On the side of a milling machine's gearbox, this panel closes a 364 x 520 mm window, with oil standing 44 mm above its lower edge, and carries the whole shifting set, which goes in and out with it. From the window's centre on the joint face, two 16 mm lever shafts run straight through at 109 mm to the front and 72 mm to the rear, both 16 mm up, with their hubs 27 mm outside and their cranks 24 mm inside, and each seals in its bore with a 12 x 2.5 mm O-ring, 10 mm in from the hub; a 16 mm horizontal rod lies 67 mm inside and 64 mm down. Two forks, 23.8 mm thick, slide on the rod and must be stopped with their middles at -135 and -77 mm, and at 39 and 105 mm (rear positive); 200 are needed a year, and castings this wide do not fit the shop's vices.

One piece must be lid, bearing and end stop together, so I cast it in iron, in sand. As it is too wide for a vice, joint face, lugs, inner boss ends and bores are all cut in one five-axis clamping. That also keeps rod and lever shafts true to each other. The outer boss ends, lead-ins, screw seats and M4 threads face the other way, and take a second clamping on the finished joint face.

The plate is 412 x 582 mm and overlaps the window by 24 and 31 mm. Its outer face stands 15 mm off the wall, with 0.8 mm left for a squeezed gasket. Eight sunk M8 screws press it down against the oil.

Each lever shaft gets a 45 mm boss from 24 mm inside to 27 mm outside, which gives about 49 mm of bearing behind a lead-in. A sharp outer edge would cut the shaft's O-ring, which stands 17 mm across and has to enter 16 mm. So both bores have a lead-in at the outer end, 17.4 mm wide at the mouth and 2 mm long.

Three lugs carry the rod, and their faces are the stops. The outer two are 17 mm thick. The middle one is a single 92 mm block that stops both forks. The lugs taper from 40 to 36 mm so that the pattern draws. Four M4 holes take a label plate.

CAD program (build123d, mm):

```python
"""Speed panel. The origin is the window's centre on the gearbox wall; x runs to the rear, y up and z outward.

Sizes that end in _X, _Y or _Z are places on the whole machine, where x runs to the right, y to the rear and z up from the floor; UP to LEFT are named after those axes.
"""

import itertools
import math
from build123d import *

UP = (0, 0, 1)
FRONT = (0, -1, 0)
BACK = (0, 1, 0)
RIGHT = (1, 0, 0)
LEFT = (-1, 0, 0)
CUT = Mode.SUBTRACT
HERE = Location()


def on(x, y, z, way=UP, spin=0):
    """A seat: its z points along way, and on upright faces its y points up."""
    across = {RIGHT: BACK, LEFT: FRONT, BACK: LEFT}.get(way, RIGHT)
    return Plane((x, y, z), across, way).location * Rot(0, 0, spin)


def spots(seat, pattern, z=0):
    return [seat * Pos(u, v, z) for u, v in pattern]


def grid(wide, high, nx=2, ny=2):
    return [(wide * (i / (nx - 1) - 0.5) if nx > 1 else 0, high * (j / (ny - 1) - 0.5) if ny > 1 else 0) for j in range(ny) for i in range(nx)]


PITCH = {3: 0.5, 4: 0.7, 5: 0.8, 6: 1, 8: 1.25, 10: 1.5, 12: 1.75, 16: 2, 20: 2.5, 24: 3}
CLEAR = {3: 3.4, 4: 4.5, 5: 5.5, 6: 6.6, 8: 9, 10: 11, 12: 13.5, 16: 17.5, 20: 22}
CAP_HEAD = {3: 5.5, 4: 7, 5: 8.5, 6: 10, 8: 13, 10: 16, 12: 18, 16: 24}  # ISO 4762
GASKET_GAP = 0.8
COLUMN_HALF = 195
SPINDLE_Z = 1443
MAIN_MODULE, FINAL_MODULE, FINAL_TEETH = 2.5, 3, (35, 65)
QUAD_TEETH = ((23, 69), (35, 57), (43, 49), (29, 63))  # sliding on the input shaft, fixed on the second
TRIPLE_TEETH = ((17, 77), (41, 53), (67, 27))  # fixed on the second shaft, sliding on the third
THIRD_Z = SPINDLE_Z - FINAL_MODULE * sum(FINAL_TEETH) / 2
SECOND_Z = THIRD_Z - MAIN_MODULE * sum(TRIPLE_TEETH[0]) / 2
INPUT_Z = SECOND_Z - MAIN_MODULE * sum(QUAD_TEETH[0]) / 2
SLOW_HUB = (80, 28)
TRIPLE_Y = 180
TRIPLE_STEP = 26
TRIPLE_WIDE = 24
GEAR_FACE, NEUTRAL = 10, 2  # the teeth of every shifted pair but the slowest; one pair is so far out of mesh before the next comes in
QUAD_STEP = 2 * GEAR_FACE + NEUTRAL
TRIPLE_PLACES = list(itertools.accumulate((TRIPLE_Y, TRIPLE_WIDE + GEAR_FACE + NEUTRAL, QUAD_STEP)))  # of the cluster's front face
PANEL_Y, PANEL_Z = 355, 1241
SPEED_PANEL, PANEL_THICK, PANEL_CHAMFER, PANEL_BOSS_D = on(COLUMN_HALF, PANEL_Y, PANEL_Z, RIGHT), 15, 3, 45
PANEL_HOLES = [p for p in grid(388, 552, 3, 3) if p != (0, 0)]
PANEL_HALF = (206, 291)
SPEED_PLATE_Z = 1317
SPEED_PLATE, SPEED_PLATE_HOLES = SPEED_PANEL * Pos(0, SPEED_PLATE_Z - PANEL_Z, PANEL_THICK), grid(304, 348)
SHIFT_X = 222
SHIFT_Y = (246, 427)
SHIFT_Z = 1257
TRIPLE_NOTCHES = [y + (SLOW_HUB[1] + 2 * TRIPLE_STEP) / 2 for y in TRIPLE_PLACES]
QUAD_NOTCHES = [SHIFT_Y[1] + (k - 1.5) * QUAD_STEP for k in range(4)]
FORK_ROD_X, FORK_ROD_Z, FORK_HALF = 128, (THIRD_Z + INPUT_Z) / 2, 11.9
FORK_ENDS = [191] + [y for notches in (TRIPLE_NOTCHES, QUAD_NOTCHES) for y in (notches[0] - FORK_HALF, notches[-1] + FORK_HALF)] + [489]  # faces of the three lugs
PANEL_ROD = on(0, FORK_ROD_Z - PANEL_Z, FORK_ROD_X - COLUMN_HALF, RIGHT)
PANEL_BOSSES, SHIFT_BOSS = spots(HERE, [(y - PANEL_Y, SHIFT_Z - PANEL_Z) for y in SHIFT_Y], SHIFT_X - COLUMN_HALF), 51


def outline(points):
    """A sketch through the corners (u, v) or (u, v, radius)."""
    corners, path = [Vector(p[0], p[1]) for p in points], []
    for k, (point, here) in enumerate(zip(points, corners)):
        if len(point) < 3:
            path.append((here,))
            continue
        before, after = (corners[k - 1] - here).normalized(), (corners[(k + 1) % len(corners)] - here).normalized()
        half = math.acos(before.dot(after)) / 2
        leg = point[2] / math.tan(half)
        path.append((here + before * leg, here + (before + after).normalized() * (point[2] / math.sin(half) - point[2]), here + after * leg))
    return joined(path)


def joined(path):
    """A face bounded by corners and three-point arcs, with straight lines between them."""
    edges = []
    for this, following in zip(path, path[1:] + path[:1]):
        if len(this) == 3:
            edges.append(Edge.make_three_point_arc(*this))
        if (Vector(this[-1]) - Vector(following[0])).length > 1e-5:
            edges.append(Edge.make_line(this[-1], following[0]))
    return Face(Wire(edges))


def span(size):
    return size if isinstance(size, tuple) else (-size, size)


def across(axis, at):
    return {"X": Plane.YZ.offset(at), "Y": Plane.XZ.offset(-at), "Z": Plane.XY.offset(at)}[axis].location


def prism(axis, points, length, mode=Mode.ADD, seat=HERE):
    """An outline extruded along X (y, z), Y (x, z) or Z (x, y). length: (from, to), or a half length."""
    start, end = sorted(span(length))
    place = seat * across(axis, end if axis == "Y" else start)
    extrude(outline(points).moved(place), end - start, dir=Plane(place).z_dir, mode=mode)


def oblong(u, v, r=0):
    (u0, u1), (v0, v1) = span(u), span(v)
    return [(a, b, r) if r else (a, b) for a, b in ((u0, v0), (u1, v0), (u1, v1), (u0, v1))]


def block(x, y, z, r=0, axis="Z", mode=Mode.ADD, seat=HERE):
    """A box between limits, its edges along the axis rounded by r."""
    u, v, length = {"X": (y, z, x), "Y": (x, z, y), "Z": (x, y, z)}[axis]
    prism(axis, oblong(u, v, r), length, mode, seat)


def both(points):
    """The right half of a symmetric outline, and its mirror image."""
    return points + [(-p[0], *p[1:]) for p in reversed(points)]


def pattern(solid, seats, mode):
    add([solid.moved(seat) for seat in (seats if isinstance(seats, list) else [seats])], mode=mode)


def rod(d, z0, z1, seats=HERE, mode=Mode.ADD):
    pattern(Solid.make_cylinder(d / 2, z1 - z0, Plane.XY.offset(z0)), seats, mode)


def bore(d, z0, z1, seats=HERE):
    rod(d, z0, z1, seats, CUT)


def turned(points, seats=HERE, mode=Mode.ADD):
    """A profile (radius, z) revolved about each seat's axis."""
    pattern(Solid.revolve(outline(points).moved(Plane.XZ.location), 360, Axis.Z), seats, mode)


def stepped(start, *steps, hole=0, edge=0.5, seats=HERE, mode=Mode.ADD):
    """A shaft or bore from start, in steps of (diameter, up to z); a shaft is chamfered at both ends."""
    edge, points, z = edge * (mode != CUT), [], start
    for d, end in steps:
        points, z = points + [(d / 2, z), (d / 2, end)], end
    if edge:
        points = [(points[0][0] - edge, start), (points[0][0], start + edge), *points[1:-1], (points[-1][0], z - edge), (points[-1][0] - edge, z)]
    r, lead_in = hole / 2, edge * (hole > 0)
    turned([(r + lead_in, start), *points, (r + lead_in, z), *([(r, z - lead_in), (r, start + lead_in)] if lead_in else [])], seats, mode)


def tapped(seats, d, depth, pitch=None):
    """Blind threads, with the core drill's run-out and point."""
    pitch = pitch or PITCH[d]
    core, drilled_to = (d - pitch) / 2, depth + 2 * pitch
    turned([(0, 0), (d / 2, 0), (d / 2, -depth), (core, -depth), (core, -drilled_to), (0, -drilled_to - 0.6 * core)], seats, CUT)


def drilled(holes, d, thick, sink=0, seat=HERE):
    """Clearance holes through a flange from z = 0 to thick, counterbored by sink."""
    steps = [(CLEAR[d], thick - sink), (CAP_HEAD[d] + 1 + (d > 6), thick)] if sink else [(CLEAR[d], thick)]
    stepped(0, *steps, seats=spots(seat, holes), mode=CUT)


def shift_boss(d, seats, parting, stock=0):
    """Carries a shift shaft through a cover."""
    turned([(0, 0.1 - SHIFT_BOSS - stock), (d / 2 - 1, 0.1 - SHIFT_BOSS - stock), (d / 2, parting), (d / 2 - 0.6, stock), (0, stock)], seats)


PANEL_LUG = both([(18, -18, 6), (20, COLUMN_HALF - FORK_ROD_X + 8)])

with BuildPart() as panel:
    block(*PANEL_HALF, (GASKET_GAP, PANEL_THICK), 10)
    chamfer(panel.edges().group_by(Axis.Z)[-1], PANEL_CHAMFER)
    for y0, y1 in zip(FORK_ENDS[::2], FORK_ENDS[1::2]):  # lugs carry the fork rod and stop the forks
        prism("Z", PANEL_LUG, (y0 - PANEL_Y, y1 - PANEL_Y), seat=PANEL_ROD)
    bore(16, -180, 165, PANEL_ROD)
    shift_boss(PANEL_BOSS_D, PANEL_BOSSES, COLUMN_HALF - SHIFT_X + GASKET_GAP)
    turned([(0, -SHIFT_BOSS), (8, -SHIFT_BOSS), (8, -2), (8.7, 0), (0, 0)], PANEL_BOSSES, CUT)  # with a lead-in for the shaft's O-ring
    drilled(PANEL_HOLES, 8, PANEL_THICK, 8)
    tapped(spots(SPEED_PANEL.inverse() * SPEED_PLATE, SPEED_PLATE_HOLES), 4, 8)

result = panel.part
```
